- Couples a lock's hollow bolt to the rod inside it, so that the rod pushes and pulls the bolt. When the lock is set to another door, the pin also follows a helical groove in the rod.
- Datum: the bolt's axis; sizes are radii.
- Bolt: a soft cast wall from 4.6 to 9.0 mm, which can be drilled straight through from below.
- Rod: 4.5 mm radius. Its groove is 5.2 mm wide at the seats, with its floor at 2.3 mm.
- A tube of 9.15 mm inside radius slides over the bolt, so nothing may stand out.
- Load: 670 N along the bolt.
- The pin goes in from outside, once the rod is in the bolt, and must never work loose over 100,000 cycles.
- Greased; 200,000 a year.

The groove allows a 5.0 mm pin with 0.2 mm of play. Shear is then 670 / 19.6 = 34 MPa, so soft cold-heading steel C10C is ample; it is zinc plated. The pin is pressed into a hole a few hundredths smaller.

Depth is the delicate size: the tip stands at 2.5 mm radius, only 0.2 mm off the groove's floor. A plain pin could be pressed on until it jams the rod. This one has a small 90° countersunk head, 5.6 mm across, which seats in the bolt and stops it.

At 6 mm overall, the pin's flat end lies 8.5 mm from the bolt's axis, 0.5 mm under the bolt's surface at its middle. The rim of the head reaches √(8.5² + 2.8²) = 8.95 mm radius, only 0.05 mm under the surface, but still 0.2 mm clear of the tube. A 0.3 mm chamfer leads the tip into the hole. That leaves 1.7 mm of full flank in the groove, with a bearing pressure of 670 / (5 × 1.7) = 79 MPa on the rod.

CAD program (FreeCAD, mm):

```python
"""Bolt pin. z runs from its tip, 2.5 mm from the bolt's axis, out to its head."""

import FreeCAD as App
import Part
from FreeCAD import Vector

PIN_CHAMFER = 0.3
BOLT_PIN_D = 5
BOLT_PIN_L = 6
BOLT_PIN_HEAD, BOLT_PIN_RIM = 5.6, 0.2  # its countersunk head sets the depth

r, head, rim = BOLT_PIN_D / 2, BOLT_PIN_HEAD / 2, BOLT_PIN_L - BOLT_PIN_RIM
profile = [(0, 0), (r - PIN_CHAMFER, 0), (r, PIN_CHAMFER), (r, rim - head + r), (head, rim), (head, BOLT_PIN_L),
           (0, BOLT_PIN_L), (0, 0)]
wire = Part.makePolygon([Vector(x, 0, z) for x, z in profile])
pin = Part.Face(wire).revolve(Vector(0, 0, 0), Vector(0, 0, 1), 360)

result = pin
Part.show(result)
```
